- Job: carries one wheel of a garden cart, fixed in a leg; the wheel turns on it.
- Datum: the leg's outer face; distances run outboard.
- Leg: tube 40 mm wide along the axle and 35 mm deep, in structural steel. The axle goes through and is welded at both walls.
- Wheel: centre at 142 mm, hub 84 mm long, bore 20 mm. A 3 mm washer lies at each end of the hub, with 0.5 mm of play.
- A 3.2 mm split pin holds the outer washer.
- A loose tube fills the space between leg and inner washer; its bore follows the axle.
- Load: 3,120 N up at the wheel's centre in a bump.
- Mud, water, little greasing.
- 40,000 a year.

Bending is greatest at the leg's outer face: 3,120 N × 142 mm = 443 N m. Bar of 20 mm, to suit the hub directly, would see 564 MPa. Bar of 25 mm sees 289 MPa, which S355 bears and which still welds well. It also leaves 5 mm of leg on each side for the bead.

So the axle is 25 mm bright bar, and only the wheel's journal is turned down, to 19.8 mm. A 3 mm long taper joins the two diameters just inboard of the inner washer. At its small end the stress is about 190 MPa.

The bar is 240.5 mm long. It stands 4 mm proud of the leg's inner wall, for a weld all round. At the other end the split pin's hole touches the outer washer's place, and 9 mm of bar runs on past the washer, with a 1 mm chamfer to lead the wheel on.

It is sawn, turned and cross-drilled.

CAD program (CadQuery, mm):

```python
"""Stub axle. Along z, from the middle of the cart."""

import cadquery as cq

TRACK = 766
HUB_L = 84
LEG_W = 40
LEG_X = 221
AXLE_D = 25
AXLE_PROUD = 4
JOURNAL_D, AXLE_TIP, AXLE_TAPER = 19.8, 9, 3
SPLIT_PIN_D = 3.2
WASHER = 3
END_PLAY = 0.5
HUB_OUT = HUB_L / 2 + END_PLAY + WASHER
SPLIT_PIN_X = TRACK / 2 + HUB_OUT + SPLIT_PIN_D / 2
AXLE_START, AXLE_STEP, AXLE_END = LEG_X - LEG_W / 2 - AXLE_PROUD, TRACK / 2 - HUB_OUT - AXLE_TAPER - 1, TRACK / 2 + HUB_OUT + AXLE_TIP


axle = (
    cq.Workplane("XZ")
    .polyline([(0, AXLE_START), (AXLE_D / 2, AXLE_START), (AXLE_D / 2, AXLE_STEP), (JOURNAL_D / 2, AXLE_STEP + AXLE_TAPER),
               (JOURNAL_D / 2, AXLE_END - 1), (JOURNAL_D / 2 - 1, AXLE_END), (0, AXLE_END)])
    .close()
    .revolve(360, (0, 0, 0), (0, 1, 0))
)
split_pin_hole = cq.Workplane("YZ").center(0, SPLIT_PIN_X).circle(SPLIT_PIN_D / 2).extrude(AXLE_D, both=True)

result = axle.cut(split_pin_hole)
```
